The rear end of our alternator needs a bracket that carries the shaft's bearing and the exciter's stator, and lets cooling air in. Build: 300 a year.

Datum is the barrel's rear ring face, on the shaft axis; distances run rearward.
- Ring: bore 490 mm, outside 554 mm, twelve M10 threads on 528 mm, the first 15 degrees from the top.
- Bearing 6310, 110 mm outside, from 69 to 96 mm. It needs 2 mm of axial room behind it for a spring, and its outer ring must not creep.
- Exciter stator: 350 mm outside, from 0 to 35 mm. Its armature turns with a 1 mm gap.
- Air screen on the front: four M6 on 424 mm.
- Bearing cap at the back: four M6 on 160 mm.
- Lifting lug: one M16, 201 mm above the axis, on a face at 71 mm.

The bearing carries half of a rotor of about 300 kg, which makes 1.9 kN at 0.8 g sideways. The lug lifts up to 40% of 770 kg, at twice its weight: 6.0 kN.

Bearing, exciter and barrel must share one axis, because the exciter runs with a gap of only 1 mm. One iron casting therefore holds all three seats, and they are turned in one hold. At 300 a year a sand mould with a single core suits this dished shape.

A domed drum, 380 mm across, houses the exciter. Four arms 64 mm wide join it to the outer ring, each in line with a bolt. Air enters between them, through openings about 40 mm high.

The spigot is 489.9 mm in the ring's 490 mm bore. The bearing's shoulder is 98 mm from the ring face, which leaves the 2 mm for the spring. A groove 4 mm wide and 2.5 mm deep takes a 3 mm O-ring, whose squeeze keeps the outer ring from creeping.

The lug has its own thick pad on the drum, with an M16 thread 24 mm deep. Arms and pads have 1.5 degrees of draft, and the bolt seats are spot-faced, leaving 25 mm of flange.

CAD program (CadQuery, mm):

```python
"""Rear bracket. x = 0 is its rear face, and x runs forward to the barrel's ring face at x = 105; z is up.

BRACKET_X, BARREL_X, BEARING_X and EXCITER_X count from a point 55 mm behind the rear face.
"""

import math
import cadquery as cq

PITCH = {3: 0.5, 4: 0.7, 5: 0.8, 6: 1, 8: 1.25, 10: 1.5, 12: 1.75, 16: 2, 20: 1.5, 22: 1.5, 25: 1.5, 32: 1.5, 56: 2}
CLEAR = {3: 3.4, 4: 4.5, 5: 5.5, 6: 6.6, 8: 9, 10: 11, 12: 13.5, 16: 17.5}
DRAFT, BLEND = 1.5, 3  # on castings and mouldings; the radius in a casting's corners
SAE_D = 554
BRACKET_X = 55
BARREL_X = 160
RING_BORE = 490
RING_CIRCLE = 528
CAP_CIRCLE = 160
BEARING_X = 64
BEARING_D = 110
BEARING_W = 27
END_FLOAT = 2
O_RING_BORE, O_RING_CORD = 109, 3
EXCITER_X = 125
EXCITER_D = 350


def polar(r, angle):
    return r * math.cos(math.radians(angle)), r * math.sin(math.radians(angle))


def circle_of(d, count, start=0):
    return [polar(d / 2, start + 360 * k / count) for k in range(count)]


def outline(corners):
    """A polygon; a third number rounds that corner."""
    points = [c[:2] for c in corners]
    sketch = cq.Sketch().polygon(points + points[:1])
    for u, v, r in (c for c in corners if len(c) > 2):
        sketch = sketch.reset().vertices(cq.selectors.NearestToPointSelector((u, v, 0))).fillet(r)
    return sketch.reset()


def ridged(width, parting, reach):
    """Section of a slab along u that is thickest at the parting, and thins by the draft to both sides."""
    thin = width / 2 - reach * math.tan(math.radians(DRAFT))
    return [(parting - reach, -thin), (parting, -width / 2), (parting + reach, -thin), (parting + reach, thin), (parting, width / 2), (parting - reach, thin)]


def turned(profile):
    """Revolves a profile of (length, radius) about the x axis."""
    return cq.Workplane("XY").placeSketch(outline(profile)).revolve(360, (0, 0, 0), (1, 0, 0))


def holes(d, x, spots, depth):
    """Cylinders along x, to be cut."""
    return cq.Workplane("YZ", origin=(x, 0, 0)).pushPoints(spots).circle(d / 2).extrude(depth)


def blind_taps(d, x, spots, depth, way=1):
    """Threads of that depth, in core holes that are drilled two pitches deeper; way is 1 or -1 along x."""
    core, floor = round(d - PITCH[d] + 0.01, 1), depth + 2 * PITCH[d]
    profile = [(0, 0), (0, d / 2), (depth, d / 2), (depth, core / 2), (floor, core / 2), (floor + 0.3 * core, 0)]
    tap = turned([(way * u, r) for u, r in profile]).val()
    return cq.Workplane().newObject([tap.moved(cq.Location((x, y, z))) for y, z in spots])


BRACKET_HOLES = circle_of(RING_CIRCLE, 4, 45)
CAP_HOLES = circle_of(CAP_CIRCLE, 4, 45)
SPIGOT = 5
SPIGOT_PLAY = 0.1
BRACKET_L, BRACKET_FLANGE, BRACKET_BORE, SPOT_FACE, SPOT_DEPTH, ARM_W = BARREL_X - BRACKET_X, 25, 96, 20, 2.5, 64
BRACKET_PARTING, BRACKET_SEAT, BRACKET_BOSS = BRACKET_L - BRACKET_FLANGE - SPOT_DEPTH, BEARING_X - END_FLOAT - BRACKET_X, 40
O_RING_X, O_RING_GROOVE = BEARING_X + BEARING_W / 2 - BRACKET_X, 4
LUG_PAD = 34
LUG_BOLT_Z = 201
LUG_TAPPED = 24
INLET_SCREWS = circle_of(424, 4, 45)
INLET_TAPPED = 12
CAP_TAPPED = 11


def spun(shape, count, start=0):
    """Copies of a shape, evenly about x."""
    return cq.Workplane().newObject(
        [shape.val().rotate(cq.Vector(0, 0, 0), cq.Vector(1, 0, 0), start + 360 * k / count) for k in range(count)]
    )


def from_axis(point):
    return math.hypot(point.y, point.z)


def blended(body, feature, where=lambda middle: True):
    """Joins a feature to the body, and rounds the edges along which the two meet."""

    def meets(edge):
        middle = edge.positionAt(0.5)
        if not where(middle):
            return False
        point = cq.Vertex.makeVertex(*middle.toTuple())
        return all(min(point.distance(shape) for shape in side.vals()) < 0.01 for side in (feature, body))

    return body.union(feature).edges().filter(meets).fillet(BLEND)


def bracket_arm():
    """Along z, from the drum to the ring; thickest at the parting, and rounded at its back."""
    end, parting = BRACKET_L, BRACKET_PARTING
    slab = cq.Workplane("XY").polyline(ridged(ARM_W, parting, 40)).close().extrude(SAE_D)
    arm = (
        cq.Workplane("XZ")
        .placeSketch(outline([(50, 180), (54, 214, 10), (parting + 8, 252), (end, 252), (end, 180)]))
        .extrude(ARM_W, both=True)
        .intersect(slab)
    )

    def on_flank(edge):
        middle = edge.positionAt(0.5)
        return abs(middle.y) > 25 and 181 < middle.z < 251 and middle.x < end - 1

    return arm.edges("not |Z").filter(on_flank).fillet(6)


def lug_pad():
    plane = cq.Workplane("YZ", origin=(BRACKET_PARTING, 0, LUG_BOLT_Z - 20))
    back = plane.slot2D(40 + 2 * 18, 2 * 18, 90).extrude(LUG_PAD - BRACKET_PARTING, taper=DRAFT)
    front = plane.slot2D(40 + 2 * 18, 2 * 18, 90).extrude(8, taper=DRAFT)
    return back.union(front).faces("<X").edges().fillet(2).faces(">X").edges().fillet(4)


def bracket_body():
    """The rear bracket without its holes, parted at the back of its ring."""
    end, parting, exciter, spigot = BRACKET_L, BRACKET_PARTING, EXCITER_X - BRACKET_X, (RING_BORE - SPIGOT_PLAY) / 2
    drum = turned([(0, 0), (0, 112, 4), (13, 114, 5), (36, 188, 14), (parting, 190), (end, 189.3), (end, 0)])
    ring = turned([(parting, 231.3), (parting, SAE_D / 2 - 1), (parting + 1, SAE_D / 2), (end, SAE_D / 2), (end, 232)])
    body = blended(drum.union(ring), spun(bracket_arm(), 4, 45), lambda middle: middle.x < end - 0.1 and from_axis(middle) < 200)

    def behind_ring(edge):
        middle = edge.positionAt(0.5)
        return abs(middle.x - parting) < 0.001 and 235 < from_axis(middle) < 250 and edge.Length() > ARM_W / 2

    body = body.edges().filter(behind_ring).fillet(BLEND)

    half = ARM_W / 2 - 0.2
    flare = (
        cq.Workplane("YZ", origin=(parting, 0, 0))
        .placeSketch(outline([(half, 215), (half, 227, 6), (ARM_W, 234), (-ARM_W, 234), (-half, 227, 6), (-half, 215)]))
        .extrude(end - parting, taper=DRAFT)
    )
    body = body.union(spun(flare, 4, 45))
    body = body.union(
        turned([(end - 2, 232.5), (end, 232.5), (end, 236, BLEND), (end + SPIGOT, 236.2), (end + SPIGOT, spigot - 1), (end + SPIGOT - 1, spigot), (end - 2, spigot)])
    )

    pad = (
        cq.Workplane("YZ", origin=(42, 0, 162))
        .placeSketch(cq.Sketch().rect(64, 36).vertices().fillet(7).reset())
        .extrude(-40, taper=DRAFT)
    )
    for feature in (spun(pad, 3, 60), lug_pad()):
        body = blended(body, feature)

    return body.cut(
        turned([(0, 0), (0, BRACKET_BORE / 2), (BRACKET_SEAT, BRACKET_BORE / 2), (BRACKET_SEAT, BEARING_D / 2), (BRACKET_BOSS - 1, BEARING_D / 2), (BRACKET_BOSS, BEARING_D / 2 + 1), (BRACKET_BOSS, 74, 3),
                (22, 76, 5), (24, 104, 5), (44, 167, 8), (exciter, 169), (exciter, EXCITER_D / 2), (end - 1, EXCITER_D / 2), (end, EXCITER_D / 2 + 1), (end, 0)])
    )


def make_rear_bracket():
    """Bearing housing and exciter drum, joined to the barrel's ring by four arms with air inlets between them; a pad for the lifting lug on top."""
    return (
        bracket_body()
        .cut(blind_taps(16, LUG_PAD, [(0, LUG_BOLT_Z)], LUG_TAPPED))
        .cut(blind_taps(6, BRACKET_L, INLET_SCREWS, INLET_TAPPED, -1))
        .cut(holes(O_RING_BORE + 2 * O_RING_CORD, O_RING_X - O_RING_GROOVE / 2, [(0, 0)], O_RING_GROOVE))
        .cut(holes(CLEAR[10], BRACKET_PARTING, BRACKET_HOLES, BRACKET_L))
        .cut(holes(SPOT_FACE, BRACKET_L - BRACKET_FLANGE, BRACKET_HOLES, -10))
        .cut(blind_taps(6, 0, CAP_HOLES, CAP_TAPPED))
    )


result = make_rear_bracket()
```
